Please design the lower hub plate of a six-rotor drone, 20 a year. Datum: hub centre, x backward, z up.

Six arms leave at 30, 90, 150 degrees and so on. Each sits in two clamps on top of the plate, at radii 60 and 95 mm, held by M3 bolts from above, 13 mm either side of the arm's line; the plate must provide their threads. A 2 mm dowel under each clamp's middle locates it. Each arm brings 26 N of thrust at radius 450, and a landing 93 N at 433 on two of them.

A load cell for the winch hangs below on two M5 screws at (-10, 4) and (-25, 4); expect up to 164 N on the line at (20, 20). A circuit board stands above on four M3 posts at (±20.5, ±35.5). Four 5.5 mm leads rise to it at y = -12, x = ±4.5 and ±13.5, from a strain relief below, held by two 2.9 mm tapping screws from above at (±27.5, -38).

A 290 g camera gimbal stands on four rubber balls with 7 mm necks, 1.2 N/mm each, at x = -135 and -185, y = -6 and -42. Its 16 mm wide neck comes up between the two rows, from x = -112 forward.

Everything here meets a flat face, so the plate is 1.9 mm 6061-T6 sheet, laser-cut and anodised. The 4.2 mm holes for pressed-in nuts and posts, and the 2.1 mm dowel holes, are drilled, because those fits need a true size.

The hub is a hexagon, 204 mm across flats, with a flat square to each arm and its corners cut back. Slots under the arms and five windows between them take out weight; the sixth gap stays solid, because the gimbal's nose grows from it.

The nose is two prongs, 16 mm wide, with a 20 mm slot that leaves the gimbal's neck 2 mm on each side. A prong reaches 78 mm from the slot's end to the outer ball. There it has 3 x 69,000 x 9.1 / 78³ = 4 N/mm, over three times the ball's stiffness, so the rubber does most of the moving. The inner corners are rounded by 3 mm. A 44 x 22 mm window passes the four leads.

The model, in build123d:

```python
"""Lower plate."""

import math
from build123d import *

SHEET = 1.9
CLEAR_M3 = 3.4
CLEAR_M5 = 5.5
CLINCH_HOLE = 4.2
ARM_ANGLES = [30 + 60 * k for k in range(6)]
CLAMP_BOLT = 13
KEY_CLEAR = 2.1
HUB_FLAT, HUB_CORNER, HUB_CLAMPS = 102, 111, (60, 95)
HUB_WINDOW = [(60, -9), (99, -26), (99, 26), (60, 9)]
HUB_SLOT = (77.5, 22, 14)
LEAD_SLOT = (0, -17, 44, 22)
COMB_Y = -38
COMB_SCREW = 27.5
HUB_BOLTS = [(r, s * CLAMP_BOLT) for r in HUB_CLAMPS for s in (-1, 1)]
CELL_AT = (10, 4)
CELL_FIXED = (-20, -35)
ROLL_Y = -24  # the roll axis passes through the centre of mass of all that it turns
NOSE_SLOT_W = 20
NOSE_SLOT_X = -107
PRONG_W = 16
GIMBAL_BALLS_X = (-135, -185)
GIMBAL_BALLS = [(x, s * (NOSE_SLOT_W + PRONG_W) / 2) for x in GIMBAL_BALLS_X for s in (-1, 1)]
POWER_HOLES = [(x, y) for x in (-20.5, 20.5) for y in (-35.5, 35.5)]
DAMPER_NECK = 7


def polar(r, angle):
    return r * math.cos(math.radians(angle)), r * math.sin(math.radians(angle))


def turned(point, angle):
    x, y = polar(point[0], angle)
    u, v = polar(point[1], angle + 90)
    return x + u, y + v


COMB_SCREWS = [(s * COMB_SCREW, COMB_Y) for s in (-1, 1)]
CELL_SCREWS = [(CELL_AT[0] + x, CELL_AT[1]) for x in CELL_FIXED]
ALL_HUB_BOLTS = [turned(p, a) for a in ARM_ANGLES for p in HUB_BOLTS]


def hub_outline():
    with BuildSketch() as outline:
        RegularPolygon(HUB_FLAT, 6, major_radius=False)
        RegularPolygon(HUB_CORNER, 6, major_radius=False, rotation=30, mode=Mode.INTERSECT)
        fillet(outline.vertices(), 8)
        with PolarLocations(HUB_SLOT[0], 6, ARM_ANGLES[0]):
            SlotOverall(*HUB_SLOT[1:], mode=Mode.SUBTRACT)
    return outline.sketch


tip = GIMBAL_BALLS_X[1] - PRONG_W / 2
with BuildSketch() as window:
    Polygon(*HUB_WINDOW, align=None)
    fillet(window.vertices(), 5)
with BuildSketch() as nose:  # two prongs carry the gimbal's dampers
    with Locations((tip, ROLL_Y)):
        Rectangle(-tip - HUB_SLOT[0] - 10, NOSE_SLOT_W + 2 * PRONG_W, align=(Align.MIN, Align.CENTER))
with BuildPart() as plate:
    with BuildSketch() as outline:
        add(hub_outline())
        add(nose.sketch)
        with Locations((NOSE_SLOT_X, ROLL_Y)):
            Rectangle(-tip, NOSE_SLOT_W, align=(Align.MAX, Align.CENTER), mode=Mode.SUBTRACT)
        fillet(outline.vertices().group_by(Axis.X)[0], PRONG_W / 2 - 1)
        fillet([v for v in outline.vertices() if tip + PRONG_W < v.X < -HUB_SLOT[0] and round(abs(v.Y - ROLL_Y), 3) in (NOSE_SLOT_W / 2, NOSE_SLOT_W / 2 + PRONG_W)], 3)
        with PolarLocations(0, 5, 240, 300):
            add(window.sketch, mode=Mode.SUBTRACT)
        with Locations(LEAD_SLOT[:2]):
            RectangleRounded(*LEAD_SLOT[2:], 6, mode=Mode.SUBTRACT)
        with Locations(*ALL_HUB_BOLTS, *POWER_HOLES):
            Circle(CLINCH_HOLE / 2, mode=Mode.SUBTRACT)
        with Locations(*[polar(r, a) for r in HUB_CLAMPS for a in ARM_ANGLES]):
            Circle(KEY_CLEAR / 2, mode=Mode.SUBTRACT)
        with Locations(*[(x, y + ROLL_Y) for x, y in GIMBAL_BALLS]):
            Circle(DAMPER_NECK / 2, mode=Mode.SUBTRACT)
        with Locations(*CELL_SCREWS):
            Circle(CLEAR_M5 / 2, mode=Mode.SUBTRACT)
        with Locations(*COMB_SCREWS):
            Circle(CLEAR_M3 / 2, mode=Mode.SUBTRACT)
    extrude(amount=SHEET)

result = plate.part
```
